In a fogging robot this part keeps a pool of disinfectant level by opening the tank's valve as the pool sinks. Datum is its pivot, a 3 mm pin between lugs 14.8 mm apart. The valve's stem ends 15 mm behind the pivot and 4 mm above it when shut; it needs 0.8 N to lift, half of it from a spring that adds 0.12 N for each mm, and should rise at least 3 mm. The pool's floor is 71 mm below the pivot and its surface should settle about 40 mm below. To one side there are 30 mm to the pool's wall, to the other a round hood of 68 mm radius, centred 100 mm across and 35 mm ahead. A closed-cell foam block of 40 × 54 × 25 mm is available to keep it afloat; 1,000 sets a year.

Weight opens this valve, so the float must be heavy enough as well as buoyant. I mould cup and lever in one piece of polypropylene, which bears disinfectant.

The cup's centre is 68 mm ahead of the pivot. It weighs about 25 g, or 0.24 N, and 0.24 × 68 / 15 gives 1.1 N at the stem against the 0.8 needed. Once the valve is open only its spring resists, and in an empty pool the weight swings the lever about 15 degrees, which lifts the stem by some 4 mm.

The cup is 44 × 58 and 50 high. Even at 15 degrees its lowest edge clears the pool's floor by about 1.5 mm, so it can hardly be deeper. The valve shuts again once the cup dips in by about 6 mm, which sets the surface. It opens downward, so it comes straight off the core, and the foam block is pressed into its mouth.

The lever is 14 wide and 3 thick, with a cheek at each side for the pin. The 3.2 mm pivot hole is drilled through both cheeks afterwards, so that they line up.

CAD program (build123d, mm):

```python
"""Float. Its origin is on the pivot; the short arm lifts the poppet as the cup sinks."""

from math import radians, tan
from build123d import *

ADD = Mode.ADD
CUT = Mode.SUBTRACT
THIN_WALL = 2.5
DRAFT = 1


def pair(x, y):
    return [(x, y), (-x, y)]


VALVE_Y = 50
PIVOT_Y = 35
LEVER_TOP = 4
FLOAT_W, FLOAT_L, FLOAT_H, FLOAT_Y = 44, 58, 50, -68
CENTRE = [(0, 0)]


def prism(sketch, z0, z1, mode=ADD, at=CENTRE, on=Plane.XY, taper=0):
    """The sketch, extruded from z0 to z1 above a plane at each place; a taper narrows it toward z1."""
    faces = [face for x, y in at for face in (on * Pos(x, y, z0) * sketch).faces()]
    extrude(faces, abs(z1 - z0), dir=on.z_dir * (1 if z1 > z0 else -1), taper=taper, mode=mode)


def lofted(rows, mode=ADD, at=CENTRE, on=Plane.XY):
    """Straight flanks through rows of (sketch, height)."""
    for x, y in at:
        loft([(on * Pos(x, y, z) * sketch).face() for sketch, z in rows], ruled=True, mode=mode)


def rect(w, h, r=0):
    with BuildSketch() as sketch:
        RectangleRounded(w, h, r) if r else Rectangle(w, h)
    return sketch.sketch


def block(w, d, z0, z1, mode=ADD, at=CENTRE, on=Plane.XY, r=0, draft=0):
    """A rectangular pad or pocket, w x d at z0; draft narrows it toward z1."""
    less = abs(z1 - z0) * tan(radians(draft))
    if draft:
        lofted([(rect(w, d, r), z0), (rect(w - 2 * less, d - 2 * less, r and r - less), z1)], mode, at, on)
    else:
        prism(rect(w, d, r), z0, z1, mode, at, on)


def rod(d, z0, z1, mode=ADD, at=CENTRE, on=Plane.XY, draft=0):
    """A round boss or hole, d across at z0; draft narrows it toward z1."""
    h, way = abs(z1 - z0), on.z_dir * (1 if z1 > z0 else -1)
    starts = [Plane(on.from_local_coords((x, y, z0)), x_dir=on.x_dir, z_dir=way) for x, y in at]
    add([Solid.make_cone(d / 2, d / 2 - h * tan(radians(draft)), h, p) if draft else Solid.make_cylinder(d / 2, h, p) for p in starts], mode=mode)


LEVER_W = 14
PIN_D = 3
drilled = True

cup, reach = [(0, FLOAT_Y)], VALVE_Y - PIVOT_Y + 7
with BuildPart() as part:
    block(FLOAT_W, FLOAT_L, LEVER_TOP, LEVER_TOP - FLOAT_H, at=cup, r=6, draft=0.6)
    block(LEVER_W, reach - FLOAT_Y, LEVER_TOP - 3, LEVER_TOP, at=[(0, (reach + FLOAT_Y) / 2)], r=2)
    block(2.6, 8, LEVER_TOP - 3, -4, at=pair(LEVER_W / 2 - 1.3, 0), draft=DRAFT)
    block(FLOAT_W - 5.6, FLOAT_L - 5.6, LEVER_TOP - THIN_WALL, LEVER_TOP - FLOAT_H, CUT, cup, r=3.3, draft=-0.6)
    if drilled:
        rod(PIN_D + 0.2, -LEVER_W, LEVER_W, CUT, on=Plane.YZ)

result = part.part
```
